Design the striking head of an adjustable turret punch holder. The press ram hits it, and the operator turns it by hand to set the punch's length. All depths are from the struck face.

- Outside diameter 57 mm, set by the press.
- Pass up to 200 kN, up to 400 times a minute, into a hardened tubular driver. The driver's end lies at 4.5 mm, with a 25 mm bore and a 1 mm outer chamfer. Its outside thread, M39 x 1.5, runs from there to 13.5 mm.
- A spring seat with a 40.4 mm bore lies under the head at 13.5 mm. It pushes the head back up with at most 16.8 kN, and the head must lift the driver.
- A 24 mm washer and a bolt go in through the centre, as does the oil.
- Give oily fingers a grip.
- It comes off for spring changes, goes back on with 40 Nm, and must not work loose.
- Scale and dust are present.
- Output: 1,500 a year.

Repeated blows of 200 kN call for a tough, hard steel, so the head is S7, turned, hardened to 52 HRC and ground on its face.

**Blow.** A 4.5 mm floor sits on the driver's end, so the force passes in compression and not through the thread. Contact runs from 25 to 37 mm diameter, 584 mm², which gives 200,000/584 = 342 MPa. S7 at this hardness yields at about 1,450 MPa.

**Return.** The thread has 6.5 mm engaged below its relief. Its shear area is about π x 39 x 6.5 x 0.75 = 597 mm², so 16.8 kN makes 28 MPa.

**Centre.** The 25 mm bore matches the driver's and passes the washer with 0.5 mm a side.

**Hand and tool.** A straight knurl of 180 grooves, 0.3 mm deep, gives the grip. For the 40 Nm there is a 5 mm hole, 4 mm deep, for a hook spanner. At mid-depth, 26.5 mm from the axis, it takes 40/0.0265 = 1,500 N. Opposite it, an M4 cross hole holds a set screw that locks the head on the driver's thread. The screw has a locking patch, so that the blows don't shake it out.

The part in build123d (millimetres):

```python
"""Head, drawn upside down: z = 0 is the struck face, and z is the depth below it."""

from build123d import *

EDGE = 0.5  # chamfer on turned edges
RELIEF_W, RELIEF_R = 2.5, 0.8
WHEEL_RELIEF = (0.3, RELIEF_W, 1.1)  # depth, width and ramp at ground shoulders, DIN 509 E
NUT_RELIEF = (0.2, RELIEF_W, 0.35)
HEAD_D, HEAD_H, HEAD_FACE_D, HEAD_BEVEL, HEAD_BORE = 57, 13.5, 50, 4, 25
KNURL_TEETH, KNURL_DEEP = 180, 0.3
HEAD_THREAD, HEAD_FLOOR = 39, 4.5  # the floor bears on the upper driver's end
SET_SCREW_D = 4
SET_SCREW_ANGLE = 335
SET_SCREW_Z = 10
HOOK_D, HOOK_DEEP, HOOK_ANGLE, HOOK_Z = 5, 4, SET_SCREW_ANGLE - 180, 9  # for a hook spanner


def half_section(*corners):
    """The sketch of a turned piece, from (diameter, z) corners; a third number rounds the corner."""
    with BuildSketch(Plane.XZ) as section:
        Polygon(*[(d / 2, z) for d, z, *_ in corners], align=None)
        for d, z, radius in (corner for corner in corners if len(corner) == 3):
            fillet(vertices().sort_by_distance((d / 2, z))[0], radius)
    return section.sketch


def relief(d, z, way=1, inside=False, form=WHEEL_RELIEF, radius=RELIEF_R):
    """The corners of a relief, from the diameter d, which lies this way along z, to its shoulder."""
    depth, width, ramp = form
    root = d + 2 * depth * (1 if inside else -1)
    return [(d, z + way * width), (root, z + way * (width - ramp)), (root, z, radius)]


def rims(*places):
    """The round edges of the piece in work at these (diameter, z)."""
    return [e for e in edges().filter_by(GeomType.CIRCLE) if any(abs(2 * e.radius - d) + abs(e.arc_center.Z - z) < 1e-3 for d, z in places)]


def side(angle, radius, z=0):
    """A plane that faces outward at this angle; its x runs along the axis."""
    out = Vector(1, 0).rotate(Axis.Z, angle)
    return Plane(out * radius + Vector(0, 0, z), x_dir=(0, 0, 1), z_dir=out)


def blind_hole(d, depth, core, drilled):
    """Cuts a hole down from the current locations, with the drill's depth and point under it."""
    point = 0.3 * core
    with BuildPart(mode=Mode.PRIVATE) as tool:
        steps = [(d, -depth), (core, -depth)] if core < d else []
        revolve(half_section((0, 0), (d, 0), *steps, (core, -drilled), (0, -drilled - point)), Axis.Z)
    add(tool.part, mode=Mode.SUBTRACT)


with BuildPart() as head:
    revolve(half_section(
        (HEAD_BORE, 0), (HEAD_FACE_D, 0), (HEAD_D, HEAD_BEVEL), (HEAD_D, HEAD_H), (HEAD_THREAD, HEAD_H),
        *relief(HEAD_THREAD, HEAD_FLOOR, inside=True, form=NUT_RELIEF), (HEAD_BORE, HEAD_FLOOR)), Axis.Z)
    chamfer(rims((HEAD_BORE, 0), (HEAD_D, HEAD_H)), EDGE)
    with Locations(side(SET_SCREW_ANGLE, HEAD_D / 2, SET_SCREW_Z)):
        Hole(SET_SCREW_D / 2, HEAD_D / 4)
    with Locations(side(HOOK_ANGLE, HEAD_D / 2, HOOK_Z)):
        blind_hole(HOOK_D, HOOK_DEEP, HOOK_D, HOOK_DEEP)
    with BuildSketch():  # straight knurl
        with PolarLocations(HEAD_D / 2, KNURL_TEETH):
            RegularPolygon(KNURL_DEEP, 4)
    extrude(amount=HEAD_H, mode=Mode.SUBTRACT)

result = head.part
```
